Design the fixed centre of a solvent bottle cap; 20,000 a year. It carries two 3.2 mm tubes and an air valve, and seals on the glass. Liquid methanol, acetonitrile and water touch it.

Heights are from its top face.
- Bottle rim: 20.5 below, sealing out to 28.5 diameter; neck bore 17 or more.
- Screw cap: turns round the core. Its shoulder lies 9 to 11.5 below, with a 27.7 opening. The core enters from below through 29.7 and must stay in.
- O-ring, 23 x 2, available as a spring: squeeze 15 to 25%.
- Three interchangeable 1/4-28 UNF screw ends: nose 4.3 at the tip, 13° a side, 1.43 long, then a 5.2 shoulder. The tip is seated 11.5 below; the shoulder stops one turn (0.907) later.
- The valve adds a 6.4 shank, 2 long, a 45° foot widening to 7, which lands level with the top face and stops the valve a quarter turn after its tip seats, and a 20 mm chamber overhead that straight tubes must pass. It brings 0.42 N m of side moment.

Liquid contact and a lip that must flex point to PTFE. It cannot be injected, so the core is turned from rod, then drilled and tapped.

The ports sit on a 14.3 circle, 12.4 apart, so a tube clears the chamber by 0.8. The tubes then reach out to a 17.5 circle, so a pocket 14 across and 6 deep lets them lean into a 17 neck.

Each port has a 20° a side seat from 4.6 to 3.4, which the nose tip meets first, and a flat floor 11 deep as the shoulder's stop. A 6.5 counterbore and a countersink support the valve's shank and foot.

The 29.3 flange passes the cap's thread. A 28.1 bead with a 20° ramp snaps through the opening and leaves 0.25 end play.

At the rim, a 0.75 lip lies under a 1.85 groove for the ring. The underside is recessed 0.25, so a narrow neck stops there with the ring squeezed 20%. A rounded undercut lengthens the lip's web.

The part in build123d (millimetres):

```python
"""Core."""

from math import cos, radians, sin, tan
from build123d import *

UP = (Align.CENTER, Align.CENTER, Align.MIN)
CAP_H = 29.5
OPENING_D, SHOULDER_T = 27.7, 2.5
CORE_D, CORE_TOP, CORE_EDGE = 27, 38.5, 0.6
BEAD_D, BEAD_R, BEAD_RAMP = 28.1, 0.6, 20
JOURNAL_D, END_PLAY = OPENING_D - 0.3, 0.25
FLANGE_D, FLANGE_T = 29.3, 9  # passes the crests of the GL32 thread
RING_D, RING_CORD, GROOVE_W = 23, 2, 1.85  # O-ring 23 x 2, squeezed 20% when the bottle's rim lands on the recess
LIP_T, LIP_CHAMFER, RECESS_D, RECESS_H = 0.75, 0.4, RING_D + RING_CORD, 0.25  # sealing lip for the GL32 rim
UNDERCUT_D, UNDERCUT_W = 19.5, 1  # lengthens the lip's web and rounds its root
POCKET_D, POCKET_H = 14, 6  # lets the tubes bend inward, into a neck of 17 bore
FLANGE_Z = CAP_H - SHOULDER_T - CORE_TOP
BEAD_Z = FLANGE_Z + SHOULDER_T + END_PLAY
CORE_H = FLANGE_T - FLANGE_Z
PORT_CIRCLE = 14.3
UNF_D = 6.35
UNF_DRILL = 5.5
PORT_DEPTH, TAP_DEPTH, PORT_BORE = 11, 9.6, 3.4  # 1/4-28 port for the cap's own one-piece fittings
SEAT_MOUTH, SEAT_ANGLE = 4.6, 20  # cone in the port's floor
GUIDE_D, GUIDE_DEPTH = 6.5, 2  # counterbore for the valve's plain shank
SEAT_DEPTH = PORT_DEPTH + (SEAT_MOUTH - PORT_BORE) / 2 / tan(radians(SEAT_ANGLE))
PORTS = [(PORT_CIRCLE / 2 * cos(radians(a)), PORT_CIRCLE / 2 * sin(radians(a))) for a in (90, 210, 330)]
STEM_FOOT_D = 7


def turned(outline):
    """Revolves an outline of (radius, height) points about Z; a third number rounds that corner."""
    with BuildPart(mode=Mode.PRIVATE) as body:
        with BuildSketch(Plane.XZ) as section:
            Polygon(*[p[:2] for p in outline], align=None)
            for r, z, radius in (p for p in outline if len(p) == 3):
                fillet(section.vertices().sort_by_distance((r, z))[0], radius)
        revolve(axis=Axis.Z)
    return body.part


def bead_points():
    """The bead from the top down: foot of its ramp, start of its round, crest."""
    a, crest_z = radians(BEAD_RAMP), BEAD_Z + 0.4
    r, z = BEAD_D / 2 - BEAD_R * (1 - cos(a)), crest_z + BEAD_R * sin(a)
    return (CORE_D / 2, z + (r - CORE_D / 2) / tan(a)), (r, z), (BEAD_D / 2, crest_z)


r = CORE_D / 2
foot, knee, crest = bead_points()
with BuildPart() as core:
    with BuildSketch(Plane.XZ) as section:
        with BuildLine():
            Polyline(knee, foot, (r, 0), (0, 0), (0, -CORE_H), (FLANGE_D / 2 - LIP_CHAMFER, -CORE_H), (FLANGE_D / 2, LIP_CHAMFER - CORE_H),
                     (FLANGE_D / 2, FLANGE_Z), (JOURNAL_D / 2, FLANGE_Z), (JOURNAL_D / 2, BEAD_Z), (BEAD_D / 2, BEAD_Z), crest)
            RadiusArc(knee, crest, BEAD_R)
        make_face()
        fillet(section.vertices().group_by(Axis.Y)[-1].sort_by(Axis.X)[-1], CORE_EDGE)
    revolve(axis=Axis.Z)
    # The ring's groove leaves a lip, which stands proud of the underside and bends under the bottle's rim
    with BuildSketch(Plane.XZ):
        with Locations((RING_D / 2, LIP_T - CORE_H)):
            Rectangle(r, GROOVE_W, align=Align.MIN)
        with Locations((UNDERCUT_D / 2, LIP_T - CORE_H)):
            SlotOverall(r, UNDERCUT_W, align=Align.MIN)
    revolve(axis=Axis.Z, mode=Mode.SUBTRACT)
    # The recess ends the lip's travel, and the pocket opens the bores inward
    with Locations((0, 0, -CORE_H)):
        add(turned([(0, 0), (RECESS_D / 2, 0), (RECESS_D / 2 - 2 * RECESS_H, RECESS_H), (0, RECESS_H)]), mode=Mode.SUBTRACT)
        Cylinder(POCKET_D / 2, POCKET_H, align=UP, mode=Mode.SUBTRACT)
    # Three like ports: through bore, cone seat, flat floor as the fittings' stop, thread, counterbore and countersink
    port = turned([(0, 0), (0, -CORE_H), (PORT_BORE / 2, -CORE_H), (PORT_BORE / 2, -SEAT_DEPTH), (SEAT_MOUTH / 2, -PORT_DEPTH),
                   (UNF_DRILL / 2, -PORT_DEPTH), (UNF_DRILL / 2, -TAP_DEPTH), (UNF_D / 2, -TAP_DEPTH), (UNF_D / 2, -GUIDE_DEPTH),
                   (GUIDE_D / 2, -GUIDE_DEPTH), (GUIDE_D / 2, (GUIDE_D - STEM_FOOT_D) / 2), (STEM_FOOT_D / 2, 0)])
    with Locations(*PORTS):
        add(port, mode=Mode.SUBTRACT)

result = core.part
```
